Under the cover of a robot's second arm, a connector panel stands 221 mm above a motor flange, and this support carries one side of it, with half of a 50 N sideways tug from the cable conduit, in 600 robots a year. Measured from the elbow axis, the arm's mid-plane and the flange's top, it meets M4 threads in the flange 24 mm ahead and behind and 41 mm out; panel screws 24 mm out and cover screws 39 mm out, each 115 mm ahead and 36 mm behind; and a rear brace whose side face is 50 mm out, with M4 nuts 41 mm behind at heights 37, 115 and 193 mm. It also holds a 64 x 40 mm circuit board centred 62 mm ahead and 177 mm up, on four spacers at ±28 and ±16 mm. On the flange it must clear a 60 mm square motor on the elbow axis, and M8 screw heads, 13 mm across and 8 mm high, 45 mm ahead and behind and 45 mm out.

Everything here can hang on one folded sheet, so the leg is laser-cut from 2 mm DC01, bent and zinc-plated.

The upright stands against the brace's side face. Its lower end turns inward as a 60 x 19 mm foot. Two 14 x 35 mm tabs turn inward at the top, each with two 5.4 mm holes for pressed-in M4 nuts, because nobody can reach under the panel with a spanner. The front edge slopes forward from the short foot to the tab 115 mm ahead.

Alone, a 60 mm wide sheet would bend 25 x 221³ / (3 x 206,000 x 40) = 11 mm under its share of the tug. Three screws therefore tie it to the brace, and the two act as one section.

Four 4.2 mm holes take pressed-in spacers for the board. The upright also has a five-sided window.

The part in CadQuery (millimetres):

```python
"""Near panel leg.

x = 0 is the elbow axis, y is up with the flange's top at y = 285, and z runs from the leg's outer face,
52 mm out, toward the arm's mid-plane. The outline is drawn with -x ahead; the last step mirrors it, so +x is ahead in the result.
"""

import math
import cadquery as cq

CLEAR = {2.5: 2.9, 3: 3.4, 4: 4.5, 5: 5.5, 6: 6.6, 8: 9, 10: 11}


def paired(*places):
    """Each place and its mirror image across the centre line."""
    return [(x, side * y) for x, y in places for side in (1, -1)]


COVER_TOP = 511
COVER_WALL = 3
PANEL = (178, 92, 2)
PANEL_Z, LEG_TABS = COVER_TOP - COVER_WALL - PANEL[2], (-115, 36)
PANEL_SCREWS = [(x, 24) for x in LEG_TABS]
COVER_SCREWS = [(x, 39) for x in LEG_TABS]
J2_MOUNT_Z = 255
J2_FLANGE_H = 30
SHEET_T, LEG_Y, LEG_FOOT, LEG_TAB = 2, 52, (60, 19), (14, 35)
LEG_Z, LEG_SCREWS = J2_MOUNT_Z + J2_FLANGE_H, [(-24, 41), (24, 41)]
LEG_WINDOW = [(-14, 345), (20, 345), (20, 410), (-50, 410), (-14, 365)]
BRACE_Z = (302, 492)
BRACE_SCREWS = [(41, z) for z in (322, 400, 478)]
LEG_REAR = 48
BRAKE_BOARD = (64, 40)
BRAKE_BOARD_AT = (-62, 462)
BOARD_EDGE = 4


def board_holes(size):
    return paired(*[(side * (size[0] / 2 - BOARD_EDGE), size[1] / 2 - BOARD_EDGE) for side in (-1, 1)])


def flange(at, outward, width, t, length):
    """A flange bent up from the middle of an edge of the sheet on z = 0.

    Seen along its bend, it leaves the sheet (y = 0 to t) at x = 0 and stands length high, with an inner radius of t.
    """
    c = math.sqrt(0.5)
    plane = cq.Plane(origin=(*at, 0), xDir=(*outward, 0), normal=(outward[1], -outward[0], 0))
    return (
        cq.Workplane(plane)
        .moveTo(0, 0)
        .threePointArc((2 * t * c, 2 * t * (1 - c)), (2 * t, 2 * t))
        .lineTo(2 * t, length)
        .lineTo(t, length)
        .lineTo(t, 2 * t)
        .threePointArc((t * c, 2 * t - t * c), (0, t))
        .close()
        .extrude(width / 2, both=True)
    )


STANDOFF_HOLE, CLINCH_HOLE = 4.2, 5.4
LEG_LOW, LEG_HIGH = LEG_Z + 2 * SHEET_T, PANEL_Z - 2 * SHEET_T
LEG_OUTLINE = [(-LEG_FOOT[0] / 2, LEG_LOW), (LEG_FOOT[0] / 2, LEG_LOW), (LEG_FOOT[0] / 2, LEG_LOW + 8), (LEG_REAR, BRACE_Z[0]), (LEG_REAR, BRACE_Z[1]),
               (LEG_TABS[1] + LEG_TAB[0] / 2, BRACE_Z[1]), (LEG_TABS[1] + LEG_TAB[0] / 2, LEG_HIGH),
               (LEG_TABS[1] - LEG_TAB[0] / 2, LEG_HIGH), (LEG_TABS[1] - LEG_TAB[0] / 2, LEG_HIGH - 10),
               (LEG_TABS[0] + LEG_TAB[0] / 2, LEG_HIGH - 10), (LEG_TABS[0] + LEG_TAB[0] / 2, LEG_HIGH), (LEG_TABS[0] - LEG_TAB[0] / 2, LEG_HIGH),
               (LEG_TABS[0] - LEG_TAB[0] / 2, 465), (-LEG_FOOT[0] / 2, 360)]
LEG_STANDOFFS = [(BRAKE_BOARD_AT[0] + x, BRAKE_BOARD_AT[1] + y) for x, y in board_holes(BRAKE_BOARD)]

leg = (
    cq.Workplane("XY")
    .polyline(LEG_OUTLINE).close()
    .polyline(LEG_WINDOW).close()
    .pushPoints(BRACE_SCREWS).circle(CLEAR[4] / 2)
    .pushPoints(LEG_STANDOFFS).circle(STANDOFF_HOLE / 2)
    .extrude(SHEET_T)
)

leg = leg.union(flange((0, LEG_LOW), (0, -1), LEG_FOOT[0], SHEET_T, LEG_FOOT[1]))
for x in LEG_TABS:
    leg = leg.union(flange((x, LEG_HIGH), (0, 1), LEG_TAB[0], SHEET_T, LEG_TAB[1]))

foot_holes = (
    cq.Workplane("XZ", origin=(0, LEG_Z, 0))
    .pushPoints([(x, LEG_Y - y) for x, y in LEG_SCREWS])
    .circle(CLEAR[4] / 2)
    .extrude(-SHEET_T)
)
tab_holes = (
    cq.Workplane("XZ", origin=(0, PANEL_Z, 0))
    .pushPoints([(x, LEG_Y - y) for x, y in PANEL_SCREWS + COVER_SCREWS])
    .circle(CLINCH_HOLE / 2)
    .extrude(SHEET_T)
)
leg = leg.cut(foot_holes).cut(tab_holes)

result = leg.mirror("YZ")
```
